- Keeps feet and fingers at the left flank of a robotic mower away from its blades, and catches stones.
- Datum: cutter axis, x to the left, y rearward, heights above ground with the cutter raised.
- Blade tips: 130 mm radius at z = 60, 41 m/s. The guard travels with the cutter, 40 mm down, and must not touch the ground.
- It hangs from two round bosses, 8.4 mm across, with tips at z = 57, at (145, -70) and (149, 34). They take 3.9 mm screws from below.
- The arms that carry the bosses have their underside at z = 76.
- The mower's floating shell has its lower edge at z = 75, and passes over the guard's rear outer corner.
- A screwdriver must reach a body screw straight above (146, -10).
- Knocks from edgings and roots, wet clippings, 0 to 55 °C.
- 6,000 a year.

Stones and edgings will hit this piece, so it is moulded in unfilled PP, which dents where a glass-filled plastic would crack. It must be an impact copolymer, as a homopolymer turns brittle near 0 °C.

It is a long trough, open at the top, from z = 54 to 74. That covers the blade plane from 6 mm below to 14 mm above, and with the cutter lowered it still clears the ground by 14 mm, and its screw heads by about 11 mm. Its inner wall stands about 6.6 mm outside the blade tips, and it runs 207 mm fore and aft.

The two bosses reach down into the trough and stand on its 3 mm floor, so the screws clamp solid plastic. The walls are 2.4 mm thick with 1° of draft, and the rim ends 2 mm below the arms and 1 mm below the shell. The bottom edge is rounded to 1.5 mm, to slide over roots. A 9 mm hole in the floor lets the screwdriver through and drains the trough.

Knocks can start a crack in a sharp inside corner even in PP, so the corner between the walls and the floor has a 1 mm radius all round. The outer wall stands about 1.3 mm from both bosses, so that they clear this radius and sit flat on the floor. With only 0.2 mm between them, the front boss would ride on the radius, about 0.3 mm above the floor.

The model, in CadQuery:

```python
"""Left side guard."""

import math
import cadquery as cq

WALL = 3
FLOOR_R = 1  # inside corner between the walls and the floor
CLEAR_4 = 4.3
GUARDED_SCREW = (146, -270)
CUTTER_Y = -260
FENCE = [(139, -106, 3), (148.5, -106, 3), (154, 39.5, 4.5), (162, 39.5, 1.5), (161, 94, 4), (146, 94, 3), (140, 40, 10)]
FENCE_Z, FENCE_SCREWS = (54, 74), [(145, -70), (149, 34)]


def outline(corners, grow=0, z=0):
    """A closed outline through corners (x, y, radius), moved outward by grow."""
    points, ends = [cq.Vector(x, y, z) for x, y, _ in corners], []
    for k, p in enumerate(points):
        a, b = (p - points[k - 1]).normalized(), (points[(k + 1) % len(points)] - p).normalized()
        turn = math.atan2(a.cross(b).z, a.dot(b))
        p = p + cq.Vector(a.y + b.y, -a.x - b.x, 0) * (grow / (1 + a.dot(b)))
        r = corners[k][2] + math.copysign(1, turn) * grow
        back = r * math.tan(abs(turn) / 2)
        ends.append((p - a * back, p + (b - a).normalized() * (r / math.cos(turn / 2) - r), p + b * back))
    edges = []
    for k, end in enumerate(ends):
        edges.append(cq.Edge.makeThreePointArc(*end))
        edges.append(cq.Edge.makeLine(end[-1], ends[(k + 1) % len(ends)][0]))
    return cq.Wire.assembleEdges(edges)


def prism(corners, z0, z1, draft, grow=0):
    """The outline at z0, drawn down to z1 and narrowing by the draft."""
    narrow = grow - (z0 - z1) * math.tan(math.radians(draft))
    solid = cq.Solid.makeLoft([outline(corners, narrow, z1), outline(corners, grow, z0)], True)
    return cq.Workplane(obj=solid)


low, high = FENCE_Z
room = prism(FENCE, high, low + WALL, 1, grow=1).faces("<Z").edges().fillet(FLOOR_R)
guard = prism(FENCE, high, low, 1, grow=3.4).faces("<Z").edges().fillet(1.5).cut(room)

floor = cq.Workplane("XY", origin=(0, 0, low))
guard = guard.cut(floor.pushPoints(FENCE_SCREWS).circle(CLEAR_4 / 2).extrude(WALL))
# a drain, and the way to the body screw; GUARDED_SCREW and CUTTER_Y count from the mower's rear axle
guard = guard.cut(floor.center(GUARDED_SCREW[0], GUARDED_SCREW[1] - CUTTER_Y).circle(9 / 2).extrude(WALL))

result = guard
```
